- A fixed axle on which the weapon of a combat robot spins. It also clamps the two uprights together.
- Datum: the left upright's outer face. The right one's outer face is 82.4 mm away. Each upright is 12.7 mm thick, with a 20 mm bore.
- Between them sit three ball bearings of 20 mm bore, 36 mm long together and centred, with a spacer at each end.
- It is pushed in from the left once the rotor is in place. On the right it takes an M20 × 1.5 lock nut, 16 mm high and 30 mm across flats.
- A 4.76 mm plate with a hexagonal window for 30 mm flats can be screwed to each upright, to stop turning.
- Clamping force 15 to 31 kN. Hits of 12.5 kN, spread over the bearings.
- Every gram counts.
- One per robot, two a year.

Take the hit as carried by the axle alone, between the middles of the uprights: 6.25 kN × (34.85 − 9) mm = 162 N m. A 20 mm bar with a 12 mm bore has a section modulus of 681 mm³, so it bends at 237 MPa. Clamping adds up to 31 kN / 200 mm² = 155 MPa. Hardened and tempered 42CrMo4 bears the sum.

The bore saves 84 g and costs only 13% of the bending strength. It is drilled 95 mm deep from the head and so runs 9 mm into the thread. There clamping gives 31 kN / 159 mm² = 195 MPa, but the bending is small. The last 10 mm stay solid.

The head is a hexagon of 30 mm across flats and 8 mm high, so the same window plate locks head and nut. Starting from hexagon bar, the head needs no milling.

The shank is 19.98 mm, a slip fit in the bearings. It is 97.4 mm long under the head, which ends it 1 mm inside the nut, and its tip is chamfered to find the bores.

CAD program (CadQuery, mm):

```python
"""Axle. z runs from under its head to the thread."""

import math

import cadquery as cq

HALF_INCH = 12.7
CHANNEL = 28.5  # half the width of the weapon channel
RAIL_T = HALF_INCH
BAY_IN = CHANNEL + RAIL_T
AXLE_D = 20
NUT_FLATS = 30
NUT_H = 16
AXLE_PLAY = 0.02
AXLE_HEAD = 8
AXLE_POINT = 1.2
AXLE_BORE = 12
AXLE_BORE_DEPTH = 95
AXLE_LENGTH = 2 * BAY_IN + NUT_H - 1

shank = (
    cq.Workplane("XY")
    .circle((AXLE_D - AXLE_PLAY) / 2)
    .extrude(AXLE_LENGTH)
    .faces(">Z")
    .chamfer(AXLE_POINT)
)
head = (
    cq.Workplane("XY")
    .polygon(6, NUT_FLATS / math.cos(math.pi / 6))
    .extrude(-AXLE_HEAD)
)
bore = (
    cq.Workplane("XY")
    .workplane(offset=-AXLE_HEAD)
    .circle(AXLE_BORE / 2)
    .extrude(AXLE_BORE_DEPTH)
)

result = shank.union(head).cut(bore)
```
